- This link keeps a finger's cuff at the right angle while an exoskeleton moves the finger.
- It joins just two pivots, 36 mm apart, both free to turn. Nothing else bears on it within its travel.
- At each end: a 3 mm pin in two flanged plastic bushes. Their barrels are 4 mm across and 2.45 mm long, their flanges 0.5 mm thick, and they enter from opposite sides.
- Plates on both sides, 6.2 mm apart.
- A second bar, 7 mm deep, swings to within 7.9 mm, centre line to centre line. Just past the end of travel it lies along this one, as a stop.
- At a motor stall it carries up to 135 N, as push or pull.
- Every gram is carried on the hand; 50 a year are needed.

A link with a free pin at each end can't be bent by its pins, so within its travel all it sees is 135 N along its length. The weakest place is beside a bush seat, where about 14 mm² remains: 10 MPa. PA12 carries that, at less than half the weight of aluminium, so I print it from powder.

In compression, a nylon strut of this section and 36 mm length would buckle only near 900 N.

It is 7 mm deep with round ends, which leaves 0.9 mm to the second bar at the closest pass. The thickness is 4.9 mm, the length of two bush barrels; with their flanges that leaves 0.3 mm of side play between the plates. Printed holes aren't accurate enough for a press fit, so both 4 mm seats are reamed in a jig that also sets the 36 mm. A small lead-in helps the bushes start straight. Seats printed at 4 mm would leave the jig nothing to cut true. So I print them at 3.4 mm, with their mouths at 4.6 mm for the lead-in; that leaves 0.3 mm all round to drill and ream away.

The model, in CadQuery:

```python
"""Front bar."""

import cadquery as cq

LEAD_IN = 0.3
BAR_LENGTH = 36
BAR_T = 4.9
BAR_R = 3.5
BAR_EDGE = 0.5
BUSH_SEAT = 4  # as reamed
REAM_STOCK = 0.3  # left all round in a printed seat

link = (
    cq.Workplane("XY", origin=(BAR_LENGTH / 2, 0, -BAR_T / 2))
    .slot2D(BAR_LENGTH + 2 * BAR_R, 2 * BAR_R)
    .extrude(BAR_T)
    .faces("|Z")
    .edges()
    .chamfer(BAR_EDGE)
)

link = (
    link.faces(">Z")
    .workplane(origin=(0, 0, 0))
    .pushPoints([(0, 0), (BAR_LENGTH, 0)])
    .hole(BUSH_SEAT - 2 * REAM_STOCK)
    .edges(cq.selectors.RadiusNthSelector(0))
    .chamfer(LEAD_IN + REAM_STOCK)  # reaming leaves LEAD_IN of it
)

result = link
```
